One finger works this rocker to let air gradually into a vacuum pump. From its pivot axis: two hooks, open to the front, hold it in slots 3.4 mm high; their inner faces are 4 mm apart and their outer faces 11 mm. The air port is 18 mm ahead, an O-ring of 3 mm bore and 1.5 mm cord with its middle 4.35 mm up, reached from below through a 4.8 mm hole. A spring 5.2 mm across pushes up under that point with 6 N when shut and 11 N when open. A stop lies 4.1 mm below the axis, and a fence 21.9 mm ahead. Two screw posts flank the arm at the port, with 7.2 mm between them. The finger pulls back about 25 mm below the axis, with 15 N at most in use and 40 N in a panic; the grip is 13 mm behind.

A flat pad would open all at once, so the valve is a cone of 30° half angle. It centres itself in the O-ring, presses 0.2 mm into it when shut, and opens a growing gap over 1.9 mm of travel.

The finger arm reaches 34 mm down. At 25 mm it has leverage over the spring, and full opening takes 11.4 × 18/25 = 8 N. In a panic, 40 N becomes up to 46 N where the arm's nose meets the stop, and bends the arm with about 40 MPa. ABS yields at about that, so I use 30% glass-filled nylon.

The body is 3.4 mm wide to pass between the hooks, and the forward arm widens to 5.8 mm ahead of them. Trunnions 3.2 mm thick and 13 mm long span both hooks. The nose stops 0.1 mm short of the fence, so they can't slide out. The mould draws along the peg and parts through the trunnions, which keeps flash off the cone.

The part in OpenSCAD (millimetres):

```openscad
// Trigger. Built about its pivot.

$fn = 96;

CORE_DRAFT = 0.6;
CORE_SLOPE = tan(CORE_DRAFT);
PAD_Z = -17.7;
HOOK_FRONT = 15;
HOOK_Y = 5.5;
TRIGGER_X = 18;
TRIGGER_Z = -21.4;
TRIGGER_W = 3.4;
TRIGGER_L = 34;
TRUNNION_D = 3.2;
ARM_TOP = 1.2;
ARM_UNDER = -1.8;
ARM_R = 3.3;
ARM_L = 21.8;
ORING_BORE = 3;
ORING_CORD = 1.5;
ORING_SET = 1.3;
PEG_R = 2.1;
PEG_ANGLE = 30;
PEG_PRESS = 0.2;

ring = PAD_Z + ORING_SET / 2 - TRIGGER_Z;
slope = tan(PEG_ANGLE);
waist = (ORING_BORE + ORING_CORD) / 2 - (ORING_CORD / 2 - PEG_PRESS) / cos(PEG_ANGLE);  // the cone's radius, level with the ring

// arc of radius r that rounds the convex corner b, on a counterclockwise path a, b, c
function fillet(a, b, c, r, steps = 24) =
    let (
        u = (a - b) / norm(a - b),
        v = (c - b) / norm(c - b),
        h = acos(u * v) / 2,
        centre = b + (u + v) / norm(u + v) * r / sin(h),
        from = b + u * r / tan(h) - centre,
        start = atan2(from[1], from[0])
    )
    [for (i = [0 : steps])
        let (t = start + (180 - 2 * h) * i / steps)
        centre + r * [cos(t), sin(t)]];

module side() {
    front = [0.4, -15];
    toe = [0.8, -TRIGGER_L];
    heel = [5.3, -TRIGGER_L];
    back = [5.7, 0];

    rotate([90, 0, 0])
        linear_extrude(2 * TRIGGER_W, center = true)
            polygon(concat(
                [
                    [-TRIGGER_X, ARM_TOP], [-TRIGGER_X, 0], [-ARM_L, 0], [-ARM_L, ARM_UNDER],
                    [-15, ARM_UNDER], [-12.3, -2.5], [-11, -4.2], [-6.3, -4.6], front
                ],
                fillet(front, toe, heel, 0.8),
                fillet(toe, heel, back, 0.8),
                [back, [5.6, 0.2], [0, ARM_TOP]]
            ));
}

half = TRIGGER_W / 2;
tip = TRIGGER_W / 2 - TRIGGER_L * CORE_SLOPE;

module core() {
    rotate([90, 0, 90])
        linear_extrude(4 * TRIGGER_X, center = true)
            polygon([
                [-half, ARM_TOP], [-half, 0], [-tip, -TRIGGER_L],
                [tip, -TRIGGER_L], [half, 0], [half, ARM_TOP]
            ]);
}

// the arm is a little narrower than the valve's round foot, and tapers to the body's width at the hooks
wide = ARM_R - 0.4;
hooks = HOOK_FRONT - TRIGGER_X;

module arm() {
    translate([0, 0, ARM_UNDER])
        linear_extrude(ARM_TOP - ARM_UNDER)
            polygon([
                [-TRIGGER_X, -wide], [hooks - 3, -wide], [hooks, -half],
                [hooks, half], [hooks - 3, wide], [-TRIGGER_X, wide]
            ]);
}

module trunnion() {
    rotate([90, 0, 0])
        cylinder(d = TRUNNION_D, h = 2 * (HOOK_Y + 1), center = true);
}

// the conical peg centres itself in the O-ring, and meters the air
module peg() {
    translate([-TRIGGER_X, 0, 0])
        rotate_extrude()
            polygon([
                [0, ARM_UNDER], [ARM_R, ARM_UNDER], [ARM_R, 0], [3, 0], [3, ARM_TOP], [PEG_R, ARM_TOP],
                [PEG_R, ring - (PEG_R - waist) / slope], [waist - 0.8 * slope, ring + 0.8], [0, ring + 0.8]
            ]);
}

union() {
    intersection() {
        side();
        core();
    }
    arm();
    trunnion();
    peg();
}
```
